- Carries the fan of a bench chiller's condenser and makes it draw only through the fins. One per chiller, 2,000 a year.
- Datum: the fan's axis, where it meets the fins' front face.
- The fins are 160 mm wide, 250 mm high and 50 mm deep, open above and below. End plates close them at the sides, 80 mm from the axis.
- The end plates have rear flanges, 70 mm behind the datum, with M4 threads 90 mm to each side and 100 mm above and below the axis.
- The fan sits behind: 150 mm square, 50 mm deep, 144 mm bore, M4 threads at ±66 mm both ways. With its guard it weighs 9.4 N.
- A foam baffle lies against the plane of the fins' front.
- The bay is 297 mm high, centred on the axis. Air inside is warm and dry.

The fan would take the easy way, through the open top and bottom of the fins, and breathe its own warm air. So the shroud is a channel: a rear plate for the fan and two flanges that run 71 mm forward over the fins until they meet the baffle.

It is laser cut and bent from 1 mm galvanised sheet, with no press tool and no paint, since nobody sees it. The flanges are 252 mm apart inside, 1 mm clear of the fins above and below. They are 159 mm wide, to slide between the end plates with 0.5 mm a side.

The rear plate stands 20 mm behind the fins, so air from the corners can reach the 144 mm opening. It widens to 194 mm to lap the end plates' flanges, and this wider part stops 10 mm short of the top and bottom, clear of the bends.

The fan's weight tips the plate little: 9.4 N × 25 mm / 200 mm is 1.2 N of pull on the upper screws.

The model, in CadQuery:

```python
"""Shroud. The origin is on the floor, under the middle of the chiller's front; y points to the rear, z up. The brief's datum lies at (0, 30, 165)."""

import cadquery as cq

SKIN = 1
BASE_T = 2.5
FOOT_H = 14
FLOOR = FOOT_H + BASE_T
SHELF_Z = 313.5
FIN_HALF = 80
FIN_Y = 55
ROWS = 10
ROW = 25
CONDENSER_Z, SHROUD_Y, SHROUD_PLAY = (FLOOR + SHELF_Z) / 2, 100, 1
FAN_BORE = 144
FAN_PITCH = 132

half = ROWS * ROW / 2 + SHROUD_PLAY + SKIN
y0, y1 = FIN_Y - ROW, SHROUD_Y + SKIN
width = 2 * (FIN_HALF - 0.5)

inside = (
    cq.Workplane("XY", origin=(0, y0, CONDENSER_Z))
    .box(width, SHROUD_Y - y0, 2 * (half - SKIN), centered=(True, False, True))
    .faces(">Y").edges("|X").fillet(SKIN)
)
channel = (
    cq.Workplane("XY", origin=(0, y0, CONDENSER_Z))
    .box(width, y1 - y0, 2 * half, centered=(True, False, True))
    .faces(">Y").edges("|X").fillet(2 * SKIN)
    .cut(inside)
)
plate = (
    cq.Workplane("XY", origin=(0, SHROUD_Y, CONDENSER_Z))
    .box(2 * (FIN_HALF + 17), SKIN, 2 * (half - 10), centered=(True, False, True))
)

shroud = (
    channel.union(plate)
    .copyWorkplane(cq.Workplane("XZ", origin=(0, y1, CONDENSER_Z)))
    .rarray(2 * 90, 2 * 100, 2, 2).circle(4.5 / 2).cutThruAll()
    .copyWorkplane(cq.Workplane("XZ", origin=(0, y1, CONDENSER_Z)))
    .rarray(FAN_PITCH, FAN_PITCH, 2, 2).circle(4.5 / 2).cutThruAll()
    .copyWorkplane(cq.Workplane("XZ", origin=(0, y1, CONDENSER_Z)))
    .circle(FAN_BORE / 2).cutThruAll()
)

result = shroud
```
